In a robot hand, this is the finger's first segment, between knuckle and tip. Its origin is the knuckle pin, and x runs to the tip's joint pin at 52 mm. A steel link drives it by a pin 7 mm from the knuckle at 155°. All three pins are 2 mm steel, 16 mm long, and stay fixed in this part. The knuckle's lug and the tip's lug are each 9.4 mm wide. A second link, 1.5 mm thick, runs inside from knuckle to tip; its pin, 8 mm long, is pushed in from one side during assembly, 4.5 mm from the knuckle at −110° to −75°. A thin sensor wire also passes through and leaves at the back near the tip. Fingers stand 20 mm apart and bend 85°. The drive link can push with about 330 N when its servo stalls. Low weight matters, as the wrist has no torque to spare. Make 20 a year.

A hollow finger with a fork at each end and a link running through it would need a complex mould, and 20 a year don't pay for one. It is printed solid in ABS, with the layers along the finger, so bending doesn't pull them apart.

The segment is 16 mm wide, which leaves 4 mm between fingers. Each fork is 10 mm wide inside, 0.3 mm clear of the lug on each side, with cheeks 3 mm thick at the pins. A stalled link puts 165 N on each cheek, or 28 MPa under a 2 mm pin. That is high for ABS, so the servo's current should be limited.

Between the forks the side walls thin to 1.4 mm to save weight, and the link and wire share the hollow. The pin holes are reamed to 1.97 mm for a press fit.

A curved slot, 2.6 mm wide, in one cheek lets the inner pin through. A notch in the back, 3.4 mm wide and 6.2 mm long, opens into the tip's fork and lets the wire out.

The part in CadQuery (millimetres):

```python
"""Phalanx."""

import math
import cadquery as cq


def polar(r, angle):
    """The point (x, z) at an angle in degrees around the knuckle."""
    return r * math.cos(math.radians(angle)), r * math.sin(math.radians(angle))


FINGER_W = 16
FINGER_SKIN = 1.4
FORK_W = 10
PHALANX = 52
KNUCKLE_R = 10.5
JOINT_R = 9
PIN_D = 2
PIN_SEAT = 1.97
LEVER = polar(7, 155)  # drive pin on the first phalanx
ANCHOR = 4.5  # distance of the coupling link's pin on the knuckle
PHALANX_ROOM = [(-12, -12), (17, -12), (15.5, -9.7), (15.5, -7.4), (PHALANX - 14, -7.4), (PHALANX - 15, -12), (PHALANX + 12, -12), (PHALANX + 12, 12),
                (PHALANX - JOINT_R - 0.8, 12), (PHALANX - JOINT_R - 0.8, 7), (9, 7), (9, 12), (-12, 12)]  # a fork at each end and a tunnel between
PHALANX_HOLLOW = [(5.5, -8.6), (PHALANX - 5, -7.6), (PHALANX - 5, 7.4), (5.5, 8.6)]
PHALANX_HOLES = [(0, 0), LEVER, (PHALANX, 0)]

body = (
    cq.Workplane("XZ")
    .moveTo(0, KNUCKLE_R)
    .threePointArc((-KNUCKLE_R, 0), (0, -KNUCKLE_R))
    .spline([(PHALANX / 2, -KNUCKLE_R + 0.3), (PHALANX, -JOINT_R)], tangents=[(1, 0), (1, 0)], includeCurrent=True)
    .threePointArc((PHALANX + JOINT_R, 0), (PHALANX, JOINT_R))
    .spline([(PHALANX / 2, KNUCKLE_R - 0.6), (0, KNUCKLE_R)], tangents=[(-1, 0), (-1, 0)], includeCurrent=True)
    .close()
    .extrude(FINGER_W / 2, both=True)
    .faces("|Y").edges().fillet(2.3)
)

room = cq.Workplane("XZ").polyline(PHALANX_ROOM).close().extrude(FORK_W / 2, both=True)
hollow = (
    cq.Workplane("XZ")
    .polyline(PHALANX_HOLLOW).close()
    .extrude(FINGER_W / 2 - FINGER_SKIN, both=True)
    .edges("|Y").fillet(2)
)

# sensor wire
wire = (
    cq.Workplane("XY")
    .box(11, FORK_W / 2 - 1.6, 6, centered=False)
    .translate((PHALANX - 16, -FORK_W / 2, 6))
)

# lets the coupling link's pin in
inner = ANCHOR - (PIN_D + 0.6) / 2
outer = ANCHOR + (PIN_D + 0.6) / 2
start, end = -110, -110 + 35
middle = (start + end) / 2
slot = (
    cq.Workplane("XZ")
    .moveTo(*polar(outer, start))
    .threePointArc(polar(outer, middle), polar(outer, end))
    .tangentArcPoint(polar(inner, end), relative=False)
    .threePointArc(polar(inner, middle), polar(inner, start))
    .tangentArcPoint(polar(outer, start), relative=False)
    .close()
    .extrude(FINGER_W / 2)
)

pins = (
    cq.Workplane("XZ")
    .pushPoints(PHALANX_HOLES)
    .circle(PIN_SEAT / 2)
    .extrude(FINGER_W / 2, both=True)
)

result = body.cut(room).cut(hollow).cut(wire).cut(slot).cut(pins)
```
